A seated figure's leg hangs from a flat hip flange, and a short connector joins the two. The leg begins with a hollow stainless ball, 90 mm in diameter with a 2.5 mm wall.

Datum: the centre of a reamed 16 mm hole in the flange, on its outer face. The ball's centre lies 61.3 mm straight out. The flange is 12.7 mm thick, with four 6.6 mm holes on a 32 mm circle. Screws can only be reached from the flange's inner side. The connector becomes a permanent part of the leg, and the leg must come off the flange for transport.

The leg weighs about 5.4 kg, with its centre 380 mm forward and 68 mm out from the flange. That twists the connector with 20 N m about its own axis and bends it with 3.6 N m. Annual need: six.

One end is welded and the other is screwed, which suits a short cup turned from a 50 mm slug. Stainless 304 matches the ball.

The floor against the flange is 14 mm thick and carries four M6 threads right through. An M6 × 25 screw through the 12.7 mm flange uses 12.3 mm of them. Clamped at about 8 kN each, the screws hold 4 × 8,000 × 0.15 × 0.016 = 77 N m by friction, against 20. A 15.96 mm pilot, 5 mm long, centres the leg in the reamed hole.

Beyond the floor the cup is bored to 44 mm, which leaves a 3 mm wall, close to the ball's 2.5 mm, so both heat evenly in welding. At 22 mm long, the wall's inner edge rests on the ball. The gap opens to 1.8 mm at the outside and makes a natural weld groove.

The part in build123d (millimetres):

```python
"""Hip stub."""

import math
from build123d import *

UP = (Align.CENTER, Align.CENTER, Align.MIN)
Z = Vector(0, 0, 1)
PITCH = {3: 0.5, 4: 0.7, 5: 0.8, 6: 1, 8: 1.25, 10: 1.5}
DISC_T = 12.7
LEAD_IN = 0.5


def polar(r, angle):
    return r * math.cos(math.radians(angle)), r * math.sin(math.radians(angle))


def ring(d, count, start=0):
    return [polar(d / 2, start + k * 360 / count) for k in range(count)]


def facing(at, way, x=None):
    """A place whose z points that way."""
    return Location(Plane(at, z_dir=way) if x is None else Plane(at, x, way))


DISC_Y = 110
HIP_Y = 184
LEG_BALL = 90
STUB_D, STUB_BORE, STUB_FLOOR, STUB_PILOT, STUB_SCREWS = 50, 44, 14, 16, ring(32, 4, 45)


def drilled(at, d, depth, way=-Z, through=True, **more):
    """A hole from at along way. A blind one ends in the drill's point, or flat."""
    return dict(at=Vector(at), way=Vector(way), d=d, depth=depth, through=through, **more)


def tapped(at, d, depth, way=-Z, through=True, pitch=None):
    return drilled(at, d, depth, way, through, pitch=pitch or PITCH[d])


def drill_size(hole):
    return round(hole["d"] - hole["pitch"] + 0.001, 1) if "pitch" in hole else hole["d"]


def drill_depth(hole):
    return hole["depth"] + (3 * hole["pitch"] if "pitch" in hole and not hole["through"] else 0)


def drill(holes):
    """Cuts the holes into the part that is being built."""
    for hole in holes:
        r, depth = drill_size(hole) / 2, drill_depth(hole)
        with Locations(facing(hole["at"], hole["way"])):
            Cylinder(hole["d"] / 2, hole["depth"], align=UP, mode=Mode.SUBTRACT)
            if not hole["through"] and not hole.get("flat"):
                Cylinder(r, depth, align=UP, mode=Mode.SUBTRACT)
                with Locations((0, 0, depth)):
                    Cone(r, 0, 0.6 * r, align=UP, mode=Mode.SUBTRACT)
            if hole.get("sink"):
                Cone(hole["sink"] / 2, 0, hole["sink"] / 2, align=UP, mode=Mode.SUBTRACT)


def on_ball(bore):
    """How far from a leg ball's centre a tube of that bore stands on it."""
    return math.sqrt(LEG_BALL ** 2 - bore ** 2) / 2


STUB_L = HIP_Y - DISC_Y - DISC_T - on_ball(STUB_BORE)
STUB_LINE = [(0, -5), (STUB_PILOT / 2 - 0.02 - LEAD_IN, -5), (STUB_PILOT / 2 - 0.02, LEAD_IN - 5), (STUB_PILOT / 2 - 0.02, 0), (STUB_D / 2, 0), (STUB_D / 2, STUB_L), (STUB_BORE / 2, STUB_L), (STUB_BORE / 2, STUB_FLOOR), (0, STUB_FLOOR)]
STUB_HOLES = [tapped((*p, 0), 6, STUB_FLOOR, Z) for p in STUB_SCREWS]
profile = STUB_LINE
holes = STUB_HOLES

with BuildPart() as piece:
    with BuildSketch(Plane.XZ):
        Polygon(*profile, align=None)
    revolve(axis=Axis.Z)
    drill(holes)

result = piece.part
```
